Close the front of a toy robot dog's torso with one piece; 30,000 are needed a year, for indoor use and a child's knocks. All positions are from the midpoint between the four leg pivots. The opening in the torso shells has its rear edge 54 mm ahead at the centreline, and its sides 33 mm out at pivot height, widening by 0.17 mm per mm upward; the torso's rounded skin should run on over it to a nose 89 mm ahead. Behind it, the chassis has a flat face 72 mm ahead, with two 2.9 mm holes on the centreline, 4 mm above and below pivot height, reached only from inside. The head's underside comes down to 19.7 mm above pivot height 65 mm ahead, and rises to 21.8 mm at 83 mm ahead; it is curved across at about 110 mm radius, and must not touch. A neck 36 mm wide rises behind the cover, its front 73.5 mm ahead.

The cover has to continue the torso's skin, hold without a fastener in sight, and stay clear of head and neck. I mould it in ABS, 1.6 mm thick, drawn straight forward. Two bosses, 5.4 mm across at their tips, stand back from the nose onto the chassis face and take 2.6 mm thread-forming screws from inside.

The edges follow the opening with a 0.3 mm gap, so that moulding spread doesn't make the cover bind. The rear edge leans by 3° and the sides by about 1.2°, which lets both the cover and the shells around it leave their moulds.

The top is cut away in an arc of about 100 mm radius, 18 mm above pivot height. It follows the head's underside with about 1 mm to spare at the sides and over 3 mm at the nose, and leaves the way open for the neck.

The model, in build123d:

```python
"""Chest cover."""

import math
from bisect import bisect
from collections import namedtuple
from functools import cache
from build123d import *

Form = namedtuple("Form", "axes tips parting rows full egg plain", defaults=[0, 0.15])
FLAT, FADES = ((0, 0), (1, 0)), (0, 1, 1, 1, 3)
WALL = 1.6
DRAFT = 0.6
SLOPE = math.tan(math.radians(DRAFT))
SHUT_DRAFT = 3  # the edges of openings at which cavity and core shut on each other
SHUT_SLOPE = math.tan(math.radians(SHUT_DRAFT))
SEAM = 0.3  # the gap round a cover
Screw = namedtuple("Screw", "d length pilot clear boss well")
LARGE = Screw(2.6, 8, 2.1, 2.9, 5.4, 5.6)
TORSO = Form("yzx", (-89, 117), FLAT, ((-74, -18, 25, 36.5, 36.5), (-47, -30, 34, 46, 46), (-2, -34, 36, 47, 47), (48, -34, 34, 49.5, 49.5), (90, -16, 31.5, 39.5, 39.5)), (2.75, 2.75), 0.08)
CHEST_Y, CHEST_X, CHEST_FLARE = -54, 33, 0.17  # the chest cover's rear edge, its half width at pivot height, and how that grows upward
CHIN_Z = 18
CHIN_R = 100
NOSE_Y = -72
CHEST_SCREWS = (-4, 4)
UP = (Align.CENTER, Align.CENTER, Align.MIN)


@cache
def fair(points):
    """The fair curve (a natural cubic spline) through points, as a function; it runs on straight beyond them."""
    xs, ys = zip(*points)
    steps, bends = [b - a for a, b in zip(xs, xs[1:])], [0.0] * len(xs)
    slopes = [(b - a) / h for a, b, h in zip(ys, ys[1:], steps)]
    for i in [*range(1, len(steps))] * 30:
        bends[i] = (6 * (slopes[i] - slopes[i - 1]) - steps[i - 1] * bends[i - 1] - steps[i] * bends[i + 1]) / (2 * (steps[i - 1] + steps[i]))

    def at(x):
        i = min(max(bisect(xs, x) - 1, 0), len(steps) - 1)
        h, d = steps[i], min(max(x - xs[i], 0), steps[i])
        first, third = slopes[i] - h * (2 * bends[i] + bends[i + 1]) / 6, (bends[i + 1] - bends[i]) / h
        return ys[i] + first * d + bends[i] * d**2 / 2 + third * d**3 / 6 + (first + bends[i] * d + third * d**2 / 2) * (x - xs[i] - d)

    return at


@cache
def rails(form):
    """Middle, half width, depths and rake along a body, before they fade toward its tips."""
    middle, half = sum(form.tips) / 2, (form.tips[1] - form.tips[0]) / 2
    rows = [(s, (low + high) / 2, (high - low) / 2, below, above, sum(rake)) for s, low, high, below, above, *rake in form.rows]
    return [fair(tuple((s, sizes[k] / (1 - ((s - middle) / half) ** 2) ** (fade / 2)) for s, *sizes in rows)) for k, fade in enumerate(FADES)]


def point(form, *sizes):
    """The point that lies so far along, across and deep in a body."""
    return Vector(*(sizes[form.axes.index(axis)] for axis in "xyz"))


def squared(angle, full, plain=0.15):
    """The point at an angle on an oval of half sizes 1."""
    c, s = math.cos(angle), math.sin(angle)
    reach = plain + (1 - plain) * (abs(c) ** full + abs(s) ** full) ** (-1 / full)
    return c * reach, s * reach


def spot(form, t, u, inset=0):
    """The point of a skin at t (0 to pi, from tip to tip) and u (round the section, from the parting), or inset under it."""
    if inset:
        d = 0.0005
        outward = (spot(form, t, u + d) - spot(form, t, u - d)).cross(spot(form, t + d, u) - spot(form, t - d, u)).normalized()
        return spot(form, t, u) - outward * (inset if form.axes in "xyzxy" else -inset)
    s = sum(form.tips) / 2 - (form.tips[1] - form.tips[0]) / 2 * math.cos(t)
    middle, half, below, above, rake = (rail(s) * math.sin(t) ** fade for rail, fade in zip(rails(form), FADES))
    c, d = squared(u, form.full[math.sin(u) > 0], form.plain)
    along, parting = s + rake * ((1 - c) ** 2 / 4 - 0.5), fair(form.parting)
    return point(form, along, middle + half * c, parting(along) * (1 - abs(d)) + parting(s) * abs(d) + (above if d > 0 else below) * (1 + form.egg * c) * d)


@cache
def skin(form, inset=0, start=-90, sections=28, points=36):
    """The body, lofted through its sections, or the room that lies inset under its skin; each section starts and ends at the angle start."""
    turns, along = [math.radians(start + 360 * k / points) for k in range(points)], point(form, 1, 0, 0)
    rings = [[spot(form, math.pi * (i + 0.5) / sections, u, inset) for u in turns] for i in range(sections)]
    for end in (0, -1):  # a small flat closes each tip
        level = sum(p.dot(along) for p in rings[end]) / points
        rings[end] = [p + along * (level - p.dot(along)) for p in rings[end]]
    return Solid.make_loft([Wire([Edge.make_spline(ring, periodic=True, parameters=list(range(points + 1)))]) for ring in rings])


def boss(d, length, mode=Mode.ADD, slope=SLOPE):
    """A round boss or well, d across at its tip, that grows by the draft."""
    Cone(d / 2, d / 2 + length * slope, length, align=UP, mode=mode)


def pilot(d, depth, lead_in=0.3, slope=SLOPE):
    """A hole for a screw or peg, d across at its chamfered mouth, that narrows along +z by the draft."""
    Cone(d / 2, d / 2 - depth * slope, depth, align=UP, mode=Mode.SUBTRACT)
    Cone(d / 2 + lead_in, d / 2 - lead_in, 2 * lead_in, align=UP, mode=Mode.SUBTRACT)


def facing(way, *places):
    """Locations at those places, with z along way."""
    return [Plane(place, z_dir=way).location for place in places]


def chest_field(grow=0):
    """What the chest cover takes of the torso: its edges have draft both for the cover and for the shells."""
    ends = []
    for x in (0, 1):
        corners = [(x * (CHEST_X + grow + CHEST_FLARE * z - (y - CHEST_Y) * 2 * SLOPE), y, z) for y, z in ((CHEST_Y, -50), (CHEST_Y, 50), (-130, 50), (-130, -50))]
        ends.append(Wire.make_polygon([(a, y + grow - a * SHUT_SLOPE, z) for a, y, z in corners]))
    with BuildPart() as field:
        add(Solid.make_loft(ends, ruled=True))
        mirror(about=Plane.YZ)
    return field.part


def chin_notch():
    with BuildPart() as notch:
        with Locations(*facing((0, -1, 0), (0, CHEST_Y + 10, CHIN_Z + CHIN_R))):
            boss(2 * CHIN_R - 0.6, 70)
    return notch.part


@cache
def chest_blank():
    """The hollow front of the torso, with the chest cover's bosses."""
    with BuildPart() as bosses:
        with Locations(*facing((0, -1, 0), *((0, NOSE_Y, z) for z in CHEST_SCREWS))):
            boss(LARGE.boss, 20)
            pilot(LARGE.pilot, 14)
    with BuildPart() as room:
        add(skin(TORSO, WALL, 0))
        add(bosses.part, mode=Mode.SUBTRACT)
    with BuildPart() as blank:
        add(skin(TORSO, 0, 0))
        add(room.part, mode=Mode.SUBTRACT)
        split(bisect_by=Plane.XZ.offset(-CHEST_Y - WALL))
    return blank.part


def at(place, *point):
    return [round(v, 2) for v in (place * Pos(*point)).position]


with BuildPart() as cover:
    add(chest_blank())
    add(chest_field(-SEAM), mode=Mode.INTERSECT)
    add(chin_notch(), mode=Mode.SUBTRACT)

result = cover.part
```
